- Job: keep drizzle out of the joint between a drone's body and its removable cover.
- Seat: a flat ledge all round the body's rim. An upright wall bounds it 1 mm inside the rim; its inner edge is 3.4 mm inside the rim.
- With the cover screwed down, 1.35 mm of height is left above the ledge.
- Rim: a smooth closed curve, symmetrical about the centre line. Half width and position along the body, in mm, nose negative: (0, -168), (19, -167.5), (31, -164), (39, -153), (44, -140), (47.5, -124), (51, -92), (52, -60), (52, -20), (51, 35), (49.5, 72), (47, 100), (45, 115), (41, 125), (32, 130), (17, 131), (0, 131).
- The cover is opened for repairs, and the seal must work again afterwards.
- 150 a year.

The joint needs a soft ring that follows a curved rim and closes under a few small screws. I use closed-cell foam, which doesn't soak up water and yields at low pressure.

The sheet is 2 mm thick. In a 1.35 mm gap it is squeezed by 0.65 mm, about a third. That leaves some travel for a rim that isn't quite flat.

The ledge is 2.4 mm wide. I make the ring 2 mm wide, from 1.2 to 3.2 mm inside the rim, so it has 0.2 mm to spare on each side and doesn't climb the wall or hang over the inner edge. The ledge has no wall on its inner side, so a loose ring could still slip inward as the cover goes on. The sheet therefore needs adhesive on one face, and the ring is stuck to the ledge, not to the cover.

It is one closed ring, about 297 x 102 mm, without a butt joint that could leak. Laser cutting follows the curve straight from the drawing, and 150 a year don't call for a cutting die. The foam must be EPDM without chlorine: neoprene and PVC give off hydrogen chloride under the laser, which is toxic and corrodes the machine. Polyethylene foam has no chlorine either, but after months under the cover it stays partly flattened, while EPDM springs back far better and seals again after a repair.

CAD program (CadQuery, mm):

```python
"""Cover gasket."""

import cadquery as cq

PLAY = 0.2  # between the ring and the ledge's wall
RIM = [(0, -168), (19, -167.5), (31, -164), (39, -153), (44, -140), (47.5, -124), (51, -92), (52, -60), (52, -20), (51, 35),
       (49.5, 72), (47, 100), (45, 115), (41, 125), (32, 130), (17, 131), (0, 131)]  # half width, y
LIP_W = 1
GASKET_T, GASKET_W = 2, 2  # thickness before the cover squeezes it by a third, and width


def plan(inset):
    """The rim's outline, set in by inset, as a wire."""
    points = [cq.Vector(x, y, 0) for x, y in RIM]
    knots = [0.0]
    for a, b in zip(points, points[1:]):
        knots.append(knots[-1] + (b - a).Length)
    ends = [cq.Vector(1, 0, 0), cq.Vector(-1, 0, 0)]
    rim = cq.Edge.makeSpline(points, tangents=ends, parameters=knots, scale=False)
    moved = [p + cq.Vector(0, 0, 1).cross(rim.tangentAt(k, mode="parameter")) * inset for p, k in zip(points, knots)]
    halves = [
        cq.Edge.makeSpline([cq.Vector(s * p.x, p.y, 0) for p in moved], tangents=[e * s for e in ends], parameters=knots, scale=False)
        for s in (1, -1)
    ]
    return cq.Wire.assembleEdges(halves)


gasket = (
    cq.Workplane("XY")
    .newObject([plan(LIP_W + PLAY), plan(LIP_W + PLAY + GASKET_W)])
    .toPending()
    .extrude(GASKET_T)
)

result = gasket
```
